Each end of a spring-steel strip, 18 mm wide and 0.3 mm thick, has to be held flat against a metal face so that it bends only beyond the held length. Measured from the centre of a 2 mm dowel that stands up to 3 mm out of the strip, M2.5 threads lie 5 mm to either side across it, the strip ends 3.5 mm away, and a neighbouring step begins at 3.8 mm. On the side where the strip bends, the face behind it stops 2.7 mm from the dowel's centre at one end of the strip, and 3.5 mm at the other. The strip pushes and pulls with up to 154 N and bends by up to 1.7°, indoors; two are used per product, 60 a year.

A stiff bar across the strip does this. It is 18 mm long like the strip and 7 mm wide, so it ends flush with the strip, 0.3 mm short of the step. Its other edge, 3.5 mm from the dowel, is the line where bending begins if the face reaches as far. Where the face stops at 2.7 mm, the bar overhangs it by 0.8 mm, and a strip that bends away from the bar begins to bend at the face's edge instead.

I cut the outline by laser from 3 mm stainless 304. The holes are smaller than the sheet is thick, so they are drilled afterwards.

Two countersunk M2.5 screws press the bar down and leave nothing standing out. Their 5.6 mm heads leave 0.7 mm of bar on either side. The dowel takes the push and pull, so the bar only has to clamp. A 2.4 mm hole lets the dowel through without touching, so the bar cannot disturb the strip's place.

The part in CadQuery (millimetres):

```python
"""Leaf clamp."""

import cadquery as cq

SIDES = (-1, 1)
CLEARANCE = {2: 2.4, 2.5: 2.9, 3: 3.4, 4: 4.5}  # ISO 273 medium
SUNK_HEAD = 2.24  # ISO 10642 head, in thread diameters
LEAF_W = 18
LEAF_SCREW_Y = 5
CLAMP_H = 7
CLAMP_T = 3
LEAF_DOWEL_D = 2

clamp = (
    cq.Workplane("XY")
    .box(CLAMP_H, LEAF_W, CLAMP_T, centered=(True, True, False))
    # screws
    .faces(">Z")
    .workplane(origin=(0, 0, CLAMP_T))
    .pushPoints([(0, s * LEAF_SCREW_Y) for s in SIDES])
    .cskHole(CLEARANCE[2.5], SUNK_HEAD * 2.5, 90)
    # dowel's way
    .faces(">Z")
    .workplane(origin=(0, 0, CLAMP_T))
    .hole(CLEARANCE[LEAF_DOWEL_D])
)

result = clamp
```
